This conductor is the pivot of one switch pole in a busway plug, and passes the pole's 200 A on to a fuse. Measure x from the pole's plane, y from the blades' axis, positive toward the contact, and z from the insulating deck it stands on.

Two blades, 24 wide with round ends, turn 45° about a 5.9 mm pin at z 39, one on each side. Springs press them together with 130 N. At their far end they close on a contact 5 thick, and they must stay parallel. The fuse's end, 28.6 wide, rests at z 5 and is clamped by an M6 bolt at x 22, y −30, whose head lies loose in the deck. The deck has a 6.6 hole at x 22, y 0, ends at y −45 and has a barrier at x 40.5.

Blade drag loads the pin with at most 7 N m / 3 / 0.032 m = 73 N. Dry indoor air. Make 3,600 a year.

Two interfaces ask for the same thickness. The blades stay parallel only if their pivot is as thick as the 5 mm contact, and the fuse rests 5 mm above the deck. So the terminal is one piece of 5 mm ETP copper, laser cut, bent once, drilled and silver plated. A single piece also saves a joint that would heat.

The upright is 24 mm wide, like the blades, and ends 12 mm above their axis, so it backs their round ends. Its top corners are rounded to 10 mm. The drilled 6 mm hole gives the pin 0.1 mm of play.

The foot is 24 x 54 mm. One hole takes a bolt through the deck, which holds the terminal against the blades' drag. The other takes the fuse bolt, whose head bears on the copper from below, so fuse and terminal are clamped metal to metal.

The full section carries 200/120 = 1.7 A/mm². Beside a bolt hole it is at most 200/87 = 2.3.

CAD program (OpenSCAD, mm):

```openscad
// Hinge terminal.

$fn = 96;

COPPER = 5;
M6_CLEAR = 6.6;
AXIS_Y = 120;
AXIS_H = 39;  // the blades' axis above the deck, with room for them to swing a little past closed
LEAF_W = 24;
STUD_X = 22;
BLADE_HOLE = 6;
LINE_STUD_Y = 90;

m = COPPER / 2;
stud = LINE_STUD_Y - AXIS_Y;
top = AXIS_H + LEAF_W / 2;
corner_r = 10;
eps = 0.01;

function arc(c, r, from, to, n = 24) =
    [for (i = [0:n]) let (a = from + (to - from) * i / n) c + r * [cos(a), sin(a)]];

// A strip bent up from the foot into the upright, in XZ; inside radius t.
module bent(t, width) {
    c = [1.5 * t, 2 * t];
    rotate([90, 0, 0])
        linear_extrude(width, center = true)
            polygon(concat(
                [[STUD_X, 0]],
                arc(c, 2 * t, 270, 180),
                [[-t / 2, top], [t / 2, top]],
                arc(c, t, 180, 270),
                [[STUD_X, t]]
            ));
}

// The upright's outline across the strip, with its top corners rounded.
module leaf_outline() {
    hull() {
        for (side = [-1, 1])
            translate([side * (LEAF_W / 2 - corner_r), top - corner_r])
                circle(corner_r);
        translate([-LEAF_W / 2, -1])
            square([LEAF_W, 1]);
    }
}

difference() {
    union() {
        intersection() {
            bent(COPPER, LEAF_W);
            translate([-m - 1, 0, 0])
                rotate([90, 0, 90])
                    linear_extrude(STUD_X + m + 2)
                        leaf_outline();
        }
        translate([STUD_X - LEAF_W / 2, stud - LEAF_W / 2, 0])
            cube([LEAF_W, LEAF_W - stud, COPPER]);
    }
    for (y = [0, stud])
        translate([STUD_X, y, -eps])
            cylinder(d = M6_CLEAR, h = COPPER + 2 * eps);
    translate([0, 0, AXIS_H])
        rotate([0, 90, 0])
            cylinder(d = BLADE_HOLE, h = COPPER + 2 * eps, center = true);
}
```
